To tension its toothed belt, a linear module has an idler whose yoke slides 3 mm either way along the base and is then locked. In mm out from the middle, along from the base's end and up from the machine frame, the yoke stands on seats 30.5 up, between shoulders at +60 and -60.5, with M5 threads at ±52, along 14.5 and 30.5, and a floor 78 wide between them, up 22.5; the idler's axis is at along 22.5, up 54, its flanges are 30 in diameter and 40 over both, and its 6201 bearings (32 outside), already pressed on, lie 22 to 32 out. The belt pulls 1,100 N against two M5 jack screws at ±26, up 54; wherever it is set, the yoke must stay within 0 to 46 along and below 80 up, in dry air; 400 a year.

The yoke has to carry 550 N at each bearing and keep both in line while it slides. I mill it in one piece from 6061-T6 bar and bore both seats in one pass.

The idler arrives with its bearings on, so the 32 mm bore runs in from one side through both posts, and the 30 mm flanges pass through it. At the far side a 27 mm hole leaves a shoulder for the outer ring. At the near side a groove takes a retaining ring, with 0.2 mm of play.

The posts stand 42 mm apart, 1 mm clear of each flange. They are 39 mm long, which leaves 3.5 mm of wall beside the bore and fits the 46 mm of room with 6 mm of travel. The jack screws press on them at the height of the axis, so they don't tip the yoke.

A keel joins the posts under the belt, 1.5 mm above the floor. The 7 mm wings have slots for the M5 screws and run 0.2 mm from one shoulder, which guides them.

CAD program (FreeCAD, mm):

```python
"""Tensioner yoke.

x runs out from the middle, y along the base from the idler's axis (22.5 from the base's end), z up from the machine frame.
"""

import FreeCAD as App
import Part
from FreeCAD import Vector

AXIS_Z = 54  # all pulleys
CLEAR = {3: 3.4, 4: 4.5, 5: 5.5, 6: 6.6}
SEAT_LEAD_IN = 0.3
SEAT_Z = 30.5
RAIL_X = 50
RAIL_W = 20
HOUSING_W = 62
HOUSING_X = HOUSING_W / 2
CAP_PILOT = 2
END_PLAY = 0.2
SHAFT_BEARING_WIDTH = 11  # 6202
BEARING_OUT = HOUSING_X + CAP_PILOT
BEARING_IN = BEARING_OUT - SHAFT_BEARING_WIDTH
TAKE_UP = 3
IDLER_BEARING_OUTSIDE, IDLER_BEARING_WIDTH = 32, 10  # 6201
JOURNAL_END = BEARING_IN + IDLER_BEARING_WIDTH
BORE_RING_T, BORE_GROOVE_D, BORE_GROOVE_LENGTH = 1.2, 33.7, 1.3  # DIN 472 32
BORE_RING_X = JOURNAL_END + END_PLAY
BORE_GROOVE_X = BORE_RING_X + BORE_RING_T - BORE_GROOVE_LENGTH
YOKE_L, YOKE_GAP, YOKE_W, YOKE_TOP, YOKE_SCREWS, YOKE_SHOULDER = 39, 42, 72, 74, 16, 27
WING_T, WING_PLAY, WING_SCREW_X, KEEL_W, KEEL_Z, KEEL_TOP = 7, 0.2, 52, 72, 24, 33  # the wings stand on the rail seats, and the keel hangs between them
WING_X = RAIL_X + RAIL_W / 2 - WING_PLAY
LEFT = Vector(-1, 0, 0)
RIGHT = Vector(1, 0, 0)
BOTH = (-1, 1)


def four(wide, long, u=0, v=0):
    """The corners of a rectangle about (u, v)."""
    return [(u + i * wide / 2, v + j * long / 2) for i in BOTH for j in BOTH]


def opposite(corners):
    """The same corners at -x, still anticlockwise."""
    return [(-u, v) for u, v in reversed(corners)]


def mirrored(half):
    """A whole outline from the corners of its +x half."""
    return half + opposite(half)


def drill(shape, point, way, d, depth):
    return shape.cut(Part.makeCylinder(d / 2, depth, Vector(*point), way))


def saddle_side(wide, top):
    """A keel under the belt, a wing that lies on the rail seat, and a post beside the belt."""
    return [(KEEL_W / 2, KEEL_Z), (KEEL_W / 2, SEAT_Z), (WING_X, SEAT_Z), (WING_X, SEAT_Z + WING_T), (wide / 2, SEAT_Z + WING_T), (wide / 2, top)]


def slot(x, y, z, separation, width, height):
    """An upright slot cutter, long in y, about (x, y)."""
    r, h = width / 2, separation / 2
    a, b = Vector(x + r, y - h, z), Vector(x + r, y + h, z)
    c, d = Vector(x - r, y + h, z), Vector(x - r, y - h, z)
    wire = Part.Wire([
        Part.LineSegment(a, b).toShape(),
        Part.Arc(b, Vector(x, y + h + r, z), c).toShape(),
        Part.LineSegment(c, d).toShape(),
        Part.Arc(d, Vector(x, y - h - r, z), a).toShape(),
    ])
    return Part.Face(wire).extrude(Vector(0, 0, height))


corners = mirrored([*saddle_side(YOKE_W, YOKE_TOP), (YOKE_GAP / 2, YOKE_TOP), (YOKE_GAP / 2, KEEL_TOP)])
points = [Vector(u, -YOKE_L / 2, v) for u, v in corners]
yoke = Part.Face(Part.makePolygon(points + points[:1])).extrude(Vector(0, YOKE_L, 0))

yoke = drill(yoke, (YOKE_W / 2, 0, AXIS_Z), LEFT, YOKE_SHOULDER, YOKE_W)
yoke = drill(yoke, (-JOURNAL_END, 0, AXIS_Z), RIGHT, IDLER_BEARING_OUTSIDE, YOKE_W)  # H7, in line
rim = [e for e in yoke.Edges if isinstance(e.Curve, Part.Circle) and abs(e.CenterOfMass.x - YOKE_W / 2) < 0.001]
yoke = yoke.makeChamfer(SEAT_LEAD_IN, rim)
yoke = drill(yoke, (BORE_GROOVE_X, 0, AXIS_Z), RIGHT, BORE_GROOVE_D, BORE_GROOVE_LENGTH)

for x, y in four(2 * WING_SCREW_X, YOKE_SCREWS):
    yoke = yoke.cut(slot(x, y, SEAT_Z, 2 * TAKE_UP, CLEAR[5], WING_T))

result = yoke
Part.show(result)
```
